Design the bottom plate of a box-shaped body, part of an indoor exhibit. The frame is built up on it, and it then sits on four feet. Positions are from the plate's centre, x across and y fore and aft.

- Its outline is flush with the frame: 363 mm in x, 397 in y.
- Four uprights stand on it at (±169, ±191), each held by an M5 screw from below.
- Four M5 screws at (±161, ±161) go down into the feet.
- Edge angles lie on top, 15 mm wide, with M3 threads at x = 0, ±78 and ±142 on y = ±189, and at y = 0 and ±78 on x = ±172.
- The uprights bring down 300 N in all.
- Two people lift the exhibit, so mass counts.
- Two plates a year.

The neighbours settle the outline and the holes; thickness and openings are mine. I take 4 mm 6061-T6, laser cut, because every feature is a through cut in flat plate.

Load enters at the uprights and leaves at the foot screws, 30 mm further in. Each corner carries 75 N, so it bends with 75 × 30 = 2,250 N mm. If I count only a 44 mm strip less its 5.5 mm hole, the modulus is 103 mm³ and the stress about 22 MPa. The corners are therefore safe, and the middle does little.

I cut four windows there, 125 × 145 mm with 25 mm corner radii. They take away 0.76 kg, nearly half the plate. A cross 25 mm wide stays between them and keeps the frame square. The border is at least 41 mm wide, so the angles and all the screws have solid plate under them.

The part in CadQuery (millimetres):

```python
"""Floor plate."""

import cadquery as cq

POST_AT = 180  # centres of the feet in x and y
BASE_SCREW = 19  # from there inward to the foot screw, in x and in y
BODY_W = 366
BODY_D = 400
SHEET = 1.5
FLOOR_T = 4
UPRIGHT_W, UPRIGHT_D = 25, 15
ANGLE_GAUGE = 9.5
INNER_W, INNER_D = BODY_W - 2 * SHEET, BODY_D - 2 * SHEET
UPRIGHT_X = (INNER_W - UPRIGHT_W) / 2
UPRIGHT_Y = (INNER_D - UPRIGHT_D) / 2
END_ROW, SIDE_ROW = (-142, -78, 0, 78, 142), (-78, 0, 78)  # screws of the edge angles, along x and along y
BOTH = (-1, 1)
CORNERS = [(1, 1), (-1, 1), (-1, -1), (1, -1)]
CLEAR = {3: 3.4, 4: 4.5, 5: 5.5, 6: 6.6, 8: 9}

ROW_SCREWS = [(x, s * (INNER_D / 2 - ANGLE_GAUGE)) for s in BOTH for x in END_ROW] + [(s * (INNER_W / 2 - ANGLE_GAUGE), y) for s in BOTH for y in SIDE_ROW]
UPRIGHT_SCREWS = [(a * UPRIGHT_X, b * UPRIGHT_Y) for a, b in CORNERS]
FLOOR_SCREWS = [(a * (POST_AT - BASE_SCREW), b * (POST_AT - BASE_SCREW)) for a, b in CORNERS]

windows = (
    cq.Workplane("XY")
    .rarray(150, 170, 2, 2)
    .rect(125, 145)
    .extrude(FLOOR_T)
    .edges("|Z")
    .fillet(25)
)

result = (
    cq.Workplane("XY")
    .box(INNER_W, INNER_D, FLOOR_T, centered=(True, True, False))
    .edges("|Z")
    .fillet(1)
    .cut(windows)
    .faces(">Z")
    .workplane(origin=(0, 0, FLOOR_T))
    .pushPoints(ROW_SCREWS)
    .hole(CLEAR[3])
    .pushPoints(UPRIGHT_SCREWS + FLOOR_SCREWS)
    .hole(CLEAR[5])
)
```
